Between a robot arm's mounting plate and the column below it stands a short riser. This is its body, 150 a year.

- Bottom: a floor plate 200 mm square. Its four M12 cap screws sit on a 110 mm square, heads 12 mm high, and are tightened from above.
- Top: a mounting plate 220 mm square with a 180 mm opening. The two plates' facing sides are 46 mm apart.
- The arm's own M12 screws come through the top plate at x and y ±83 mm from the axis, and their tips stand just below it.
- Load: 1,360 N m in any direction, with 1.3 kN of weight.
- Both joints are permanent.

The arm's screws decide the wall. Their outer flanks lie at 83 + 6 = 89 mm, so the inside of the tube must stay beyond that. A 200 mm square tube with an 8 mm wall has its inner faces at 92 mm and leaves 3 mm there, and 3.4 mm in its rounded corners. The wall then stands almost straight under the arm's screws, and the top plate is hardly bent.

The section modulus is about 362,000 mm³ square to the faces and 269,000 mm³ across the corners, so 1,360 N m gives 5.1 MPa at the most; the section is there for stiffness. The floor's screw heads reach 64 mm from the axis, well inside.

It is S235 tube sawn square to 46 mm, with 16 mm outer corners that match the floor plate. Everything that must be accurate is machined on the two plates after welding, so the tube needs only two saw cuts.

The model, in build123d:

```python
"""Riser tube."""

from types import SimpleNamespace as Sizes
from build123d import *

Z = Vector(0, 0, 1)
PITCH = {2.5: 0.45, 3: 0.5, 4: 0.7, 5: 0.8, 6: 1, 8: 1.25, 10: 1.5, 12: 1.75, 16: 2, 9.73: 0.907, 17: 1, 25: 1.5, 28: 1}  # 9.73 is G1/8; the last three are fine threads


def frame(origin, z=Z, x=None):
    return Plane(origin=origin, z_dir=z, x_dir=x).location


COLUMN = Sizes(side=200, wall=8, r=16)
PLATE_T = 20
RISER_TOP = 1272
CAB_TOP = 1188
SHEET = 2
RISER_L = RISER_TOP - 2 * PLATE_T - CAB_TOP + SHEET


def turned(points, mode=Mode.ADD):
    """Revolves the outline (radius, z) about z."""
    with BuildSketch(Plane.XZ) as section:
        Polygon(*points, align=None)
    revolve(section.sketch, Axis.Z, mode=mode)


def core_drill(d):
    return round((d - PITCH[d]) * 10 + 0.01) / 10


def hole_shape(h, clear):
    r, core = h.d / 2, core_drill(h.d) / 2 if h.thread else 0
    mouth = [(0, 1), (h.sink / 2 + 1, 1), (r, r - h.sink / 2)] if h.sink else [(0, clear), (r, clear)]
    floor = [(r, -h.thread), (core, -h.thread), (core, -h.depth)] if 0 < h.thread < h.depth else [(r, -h.depth)]
    with BuildPart() as hole:
        turned([*mouth, *floor, (0, -h.depth - 0.3 * h.d * h.reamed)])
    return hole.part


def drill(*sets, clear=0.0):
    """Drills, taps and countersinks; clear starts the cut above a mouth that is slanted or round."""
    for h in sets:
        hole = hole_shape(h, clear)
        with Locations(*[frame(p, -way) for p, way in h.places]):
            add(hole, mode=Mode.SUBTRACT)


def square_tube(s, plane=Plane.XY):
    with BuildSketch(plane) as section:
        RectangleRounded(s.side, s.side, s.r)
        RectangleRounded(s.side - 2 * s.wall, s.side - 2 * s.wall, s.r - s.wall, mode=Mode.SUBTRACT)
    return section.sketch


def straight_tube(s, length, *holes):
    section = square_tube(s)
    with BuildPart() as tube:
        extrude(section, length)
        drill(*holes)
    return tube.part


result = straight_tube(COLUMN, RISER_L)
```
